An electronics panel closes a window in a van's bulkhead. It is a 2 mm aluminium sheet, 680 mm wide, and laps 30 mm over the window's edge on each side, from the cargo room. Sliding parcels can press on it with about 1.6 kN, and the computers on its other face must not be pushed forward. Two stiffeners are to cross it on the cargo side and share that load. Between the screw heads, one stiffener has a free band 132 mm high and the other a band of 45 mm. No new hole may go through the panel, and the panel with its stiffeners must come off as one piece. The yearly quantity is 1,600.

The narrow band is 45 mm high, so a 25 mm square tube fits with room for a hex key beside it, and it takes little from the cargo room.

Each rib carries about 0.8 kN over the 620 mm window: 800 x 620 / 8 = 62 N m. A 25 x 25 x 2 tube has 1,310 mm³, so it sees 47 MPa, an easy load for 6063-T6.

I make it 680 mm long, the panel's full width. Its ends then lie over the laps, and the push goes into the bulkhead instead of bending the thin sheet at the window's edge.

It is bonded on, since holes are ruled out and welding would warp a 2 mm sheet. The flat 25 mm face gives the adhesive 170 cm². A square saw cut at each end is all the work it needs.

CAD program (CadQuery, mm):

```python
"""Panel rib."""

import cadquery as cq

PANEL_RIB = (25, 25, 2)
SERVICE_WINDOW = (620, 690)
SERVICE_LAP = 30

w, h, wall = PANEL_RIB
length = SERVICE_WINDOW[0] + 2 * SERVICE_LAP

result = (
    cq.Workplane("YZ")
    .rect(w, h)
    .rect(w - 2 * wall, h - 2 * wall)
    .extrude(length / 2, both=True)
)
```
